Three parallel axles of a walking toy are geared together along one side, and each needs this gear. The datum is the body's side wall, with distances outward.

- Axle: steel wire, 2.0 mm across, knurled, turning with the gear. It floats 0.3 mm each way, and the gear's inner end limits it at the wall.
- Idlers between the axles: 20 teeth, module 0.4, no profile shift, 20 degree pressure angle, at 10.0 mm centres, with teeth from 3.0 to 4.8 mm. The axle turns at two thirds of the idler's speed.
- A leg's hub, 8.0 mm across, ends at 3.9 mm on the same axle. It must support the gear against sliding outward.
- The guard below has an inner radius of 6.8 mm.
- A forced leg puts 56 mN m through the gear; normal speed is 44 rpm.
- 600,000 a year, run without reliable grease.

Two thirds of the speed of a 20-tooth idler takes 30 teeth. At module 0.4 they are 12.8 mm across the tips and clear the guard by 0.4 mm. The face matches the idler's 1.8 mm. With 56 mN m at a 6 mm pitch radius, a tooth sees 9.3 N.

The idlers run well out from the wall, so a slim hub, 4.0 mm across and 2.7 long, fills the distance and is also the thrust face. It lengthens the bore to 3.6 mm, which helps the gear to sit square on the axle. The bore is 1.98 mm, so the knurl grips.

The outer face has a recess 0.9 mm deep and 8.2 across at its floor. The leg's hub enters it and backs the gear. Everything is one acetal moulding, gated in a well in the outer face.

CAD program (CadQuery, mm):

```python
"""Axle gear. Z = 0 is its inner end, 0.3 mm out from the body's side wall, and Z points outward.

HALF, HUB_X, TRAIN_X and TRAIN_END_X are measured from the middle of the body; the wall is at HALF.
"""

from math import acos, cos, degrees, pi, radians, sin, tan
import cadquery as cq

AXLE_FLOAT = 0.3  # end float of an axle, each way, for the scatter of its length and of the legs' bores
LEAD_IN = 0.3
KNURL_TIGHT = 0.02
AXLE_D = 2.0
HUB_D = 8.0
HUB_X = 14.7
PRESSURE_ANGLE = 20
BACKLASH = 0.15  # of a pair, in modules
AXLE_WHEEL = (0.4, 30, 0, 1.0, 1.25)
TRAIN_FACE = 1.8
TRAIN_END_X = 15.6
FAST_HUB_D = 4.0
HUB_PLAY = 0.2  # a leg's hub sits in a recess of its gear, and backs it
FAST_BORE = AXLE_D - KNURL_TIGHT
BORE_MOUTH = 0.2
GATE_WELL_W, GATE_WELL_DEPTH, RIM_GATE_R = 1.0, 0.3, 5.0  # each gate lies in a well, so that its pip touches nothing
HALF = 10.8


def polar(r, angle):
    return r * cos(radians(angle)), r * sin(radians(angle))


def root_r(gear):
    module, teeth, shift, _, dedendum = gear
    return module * (teeth / 2 + shift - dedendum)


def tip_r(gear):
    module, teeth, shift, addendum, _ = gear
    return module * (teeth / 2 + shift + addendum)


TRAIN_X = HALF + AXLE_FLOAT
TRAIN_HUB = (FAST_HUB_D, TRAIN_END_X - TRAIN_X - TRAIN_FACE)


def teeth_sketch(gear):
    """Involute teeth, the first on +X."""
    module, teeth, shift, *_ = gear
    alpha = radians(PRESSURE_ANGLE)
    base, root, tip = module * teeth / 2 * cos(alpha), root_r(gear), tip_r(gear)
    half = (pi / 2 + 2 * shift * tan(alpha) - BACKLASH / 2) / teeth + tan(alpha) - alpha
    blend = root + module / 4  # where the rounded root ends
    start = max(base, blend)
    radii = [start + (tip - start) * (k / 4) ** 1.5 for k in range(5)]
    flank = [(r, degrees(half - tan(acos(base / r)) + acos(base / r))) for r in radii]
    foot, step = flank[0][1], 360 / teeth
    outline = cq.Workplane("XY").moveTo(*polar(blend, -foot))
    for k in range(teeth):
        mid = k * step
        rising = [polar(r, mid - angle) for r, angle in flank]
        falling = [polar(r, mid + angle) for r, angle in reversed(flank)]
        if blend < base:
            outline = outline.lineTo(*rising[0])
        outline = (
            outline.spline(rising[1:], includeCurrent=True)
            .threePointArc(polar(tip, mid), falling[0])
            .spline(falling[1:], includeCurrent=True)
        )
        if blend < base:
            outline = outline.lineTo(*polar(blend, mid + foot))
        outline = outline.threePointArc(polar(root, mid + step / 2), polar(blend, mid + step - foot))
    return outline.close()


def gear_bore(d, length):
    """With a lead-in at each end."""
    return (
        cq.Workplane("XZ")
        .polyline([(0, 0), (d / 2 + BORE_MOUTH, 0), (d / 2, LEAD_IN), (d / 2, length - LEAD_IN), (d / 2 + BORE_MOUTH, length), (0, length)])
        .close()
        .revolve(360, (0, 0), (0, 1))
    )


hub = TRAIN_HUB
wheel = AXLE_WHEEL
face = TRAIN_FACE
recess = TRAIN_END_X - HUB_X

floor = hub[1] + face - recess
hub_recess = cq.Solid.makeCone((HUB_D + HUB_PLAY) / 2, (HUB_D + HUB_PLAY) / 2 + LEAD_IN, recess, cq.Vector(0, 0, floor))
gate_well = cq.Solid.makeCone(
    (GATE_WELL_W - GATE_WELL_DEPTH) / 2,
    GATE_WELL_W / 2,
    GATE_WELL_DEPTH,
    cq.Vector(RIM_GATE_R, 0, hub[1] + face - GATE_WELL_DEPTH),
)

result = (
    cq.Workplane("XY")
    .circle(hub[0] / 2)
    .extrude(hub[1])
    .union(teeth_sketch(wheel).extrude(face).translate((0, 0, hub[1])))
    .cut(hub_recess)
    .cut(gate_well)
    .cut(gear_bore(FAST_BORE, floor))
)
```
